The shaft carries a small gripper and is turned a quarter turn, to and fro, by a crank. Distances run outward from the face of its bearing housing.

- Housing: 38 mm long, with a PTFE-lined bush of 10 mm bore at each end.
- Crank, at the inner end: 8.7 mm thick, 9 mm bore, with a 3.5 mm cross hole through its middle. The crank also has to keep the shaft from sliding out.
- Gripper, at the outer end: body 43 mm wide, its middle 27 mm out and its flat underside 5 mm from the shaft's axis. Two M4 screws, 32 mm apart along the shaft, reach 8 mm below that underside.
- Gripper, fingers and work: about 0.4 kg.
- Torque: 121 N on a 10.7 mm crank, 1.3 N m.
- Runs dry. Mass counts. 500 a year.

A steel shaft would weigh nearly three times as much, and 1.3 N m does not call for it. I turn it from 7075-T6 and leave it bare, so its wear in the dry bushes has to be tested.

The journal is 9.94 mm, 0.06 mm under the bushes' bore. The 16 mm head on one side and the crank on the other hold the shaft in its housing with 0.5 mm of end play. The inner end steps down to 8.98 mm, and the crank seats against that step. A 3.5 mm cross hole takes a spring pin, which sees 1,300 / 9 = 144 N on each side.

A flat is milled into the head, 5 mm from the axis and 43.4 mm long. The gripper's body drops into it like a saddle with 0.2 mm at each end, so it can't be fitted off centre. Under the flat 13 mm of metal remains for the M4 threads. Flat, threads and cross hole are cut in one set-up, so gripper and crank stay in line.

CAD program (build123d, mm):

```python
"""Swing shaft, along z. The housing's outer face lies at z = -136, outward is toward -z, and the flat looks toward +x."""

import math
from collections import namedtuple
from build123d import *

LEAD_IN = 0.5
CAP = "ISO4762"
Screws = namedtuple("Screws", "kind d length axis spots seat way")
Pins = namedtuple("Pins", "d length axis spots start")


def grid(us, vs):
    return tuple((u, v) for u in us for v in vs)


def pair(half, middle=0):
    return middle - half, middle + half


def rect(us, vs, r=0):
    """Corners (u, v, radius) of a rectangle."""
    return (us[0], vs[0], r), (us[1], vs[0], r), (us[1], vs[1], r), (us[0], vs[1], r)


ROD_PLAY = 0.06
SWING_AXIS = (380, 74)
CRANK_Y = (-97.7, -89)
SWING_HEAD_D, SWING_HEAD_Y, SWING_BUSH, SWING_END_D = 16, (-190, -136.2), (10, 12, 10), 9
CRANK_CROSS_PIN = Pins(3.5, 16, "x", ((0, sum(CRANK_Y) / 2),), -8)  # in the shaft's frame; it carries the torque and keeps the shaft in its bushes
GRIPPER_Z = 93
GRIPPER_BODY = (59, 43, 28)
GRIPPER_HOLES = grid([28], pair(16))
SWING_GRIPPER_Y = -163
GRIPPER_BODY_SCREWS = Screws(CAP, 4, 30, "z", GRIPPER_HOLES, 8, -1)
WAY = {"x": Vector(1, 0, 0), "y": Vector(0, 1, 0), "z": Vector(0, 0, 1)}
HERE = Location()


def point(axis, u, v, h):
    """The point h along an axis, with (u, v) on the other two in their order."""
    return Vector({"x": (h, u, v), "y": (u, h, v), "z": (u, v, h)}[axis])


def frame(origin, z, x=None):
    return Location(Plane(origin, x_dir=x, z_dir=z))


UP = (Align.CENTER, Align.CENTER, Align.MIN)


def outline(axis, corners, h, inset=0):
    """A sketch across an axis at h, through counter-clockwise corners (u, v) or (u, v, radius), moved in by inset."""
    spots, turns = [Vector(c[0], c[1]) for c in corners], []
    for k, corner in enumerate(corners):
        come, go = (spots[k] - spots[k - 1]).normalized(), (spots[(k + 1) % len(spots)] - spots[k]).normalized()
        angle = math.atan2(come.cross(go).Z, come.dot(go))
        inward = Vector(-(come + go).Y, (come + go).X).normalized()
        tip = spots[k] + inward * (inset / math.cos(angle / 2))
        r = max(corner[2] - math.copysign(1, angle) * inset, 1) if len(corner) > 2 and corner[2] else 0
        leg = r * abs(math.tan(angle / 2))
        middle = tip + inward * math.copysign(r / math.cos(angle / 2) - r, angle)
        turns.append([point(axis, p.X, p.Y, h) for p in (tip - come * leg, middle, tip + go * leg)])
    edges = []
    for k, (start, middle, end) in enumerate(turns):
        last = turns[k - 1][2]
        if (start - last).length > 1e-5:
            edges.append(Edge.make_line(last, start))
        if (end - start).length > 1e-5:
            edges.append(Edge.make_three_point_arc(start, middle, end))
    return Face(Wire(edges))


def boss(axis, corners, a, b, inset=0, mode=Mode.ADD):
    extrude(outline(axis, corners, min(a, b), inset), amount=abs(b - a), dir=WAY[axis], mode=mode)


def pocket(axis, corners, a, b, inset=0):
    boss(axis, corners, a, b, inset, Mode.SUBTRACT)


def posts(axis, spots, d, a, b, at=HERE, mode=Mode.ADD):
    with Locations(*[at * frame(point(axis, u, v, min(a, b)), WAY[axis]) for u, v in spots]):
        Cylinder(d / 2, abs(b - a), align=UP, mode=mode)


def holes(axis, spots, d, a, b, at=HERE):
    posts(axis, spots, d, a, b, at, Mode.SUBTRACT)


def chamfered(profile):
    """Points (r, z) of a turned profile that is given as (diameter, z) or (diameter, z, chamfer)."""
    spots, points = [Vector(p[0] / 2, p[1]) for p in profile], []
    for k, corner in enumerate(profile):
        near = (spots[k - 1], spots[(k + 1) % len(spots)])
        points += [spots[k] + (p - spots[k]).normalized() * corner[2] for p in near] if len(corner) > 2 else [spots[k]]
    return [(p.X, p.Y) for p in points]


def turned(profile, at=HERE, mode=Mode.ADD):
    revolve(at * outline("y", chamfered(profile), 0), Axis.Z.located(at), mode=mode)


def reamed(pins, a, b, at=HERE):
    holes(pins.axis, pins.spots, pins.d, a, b, at)


SWING_FLAT = GRIPPER_Z - GRIPPER_BODY[2] / 2 - SWING_AXIS[1]
SWING_PROFILE = [(0, CRANK_Y[1]), (0, SWING_HEAD_Y[0]), (SWING_HEAD_D, SWING_HEAD_Y[0], LEAD_IN), (SWING_HEAD_D, SWING_HEAD_Y[1], LEAD_IN), (SWING_BUSH[0] - ROD_PLAY, SWING_HEAD_Y[1]),
                 (SWING_BUSH[0] - ROD_PLAY, CRANK_Y[0], 0.2), (SWING_END_D - 0.02, CRANK_Y[0]), (SWING_END_D - 0.02, CRANK_Y[1], 0.3)]

with BuildPart() as shaft:
    turned(SWING_PROFILE)
    pocket("z", rect((SWING_FLAT, SWING_HEAD_D), pair(SWING_HEAD_D)), *pair(GRIPPER_BODY[1] / 2 + 0.2, SWING_GRIPPER_Y))
    holes("x", [(0, SWING_GRIPPER_Y + y) for _, y in GRIPPER_HOLES], GRIPPER_BODY_SCREWS.d, -SWING_HEAD_D, SWING_FLAT)
    reamed(CRANK_CROSS_PIN, *pair(SWING_END_D))

result = shaft.part
```
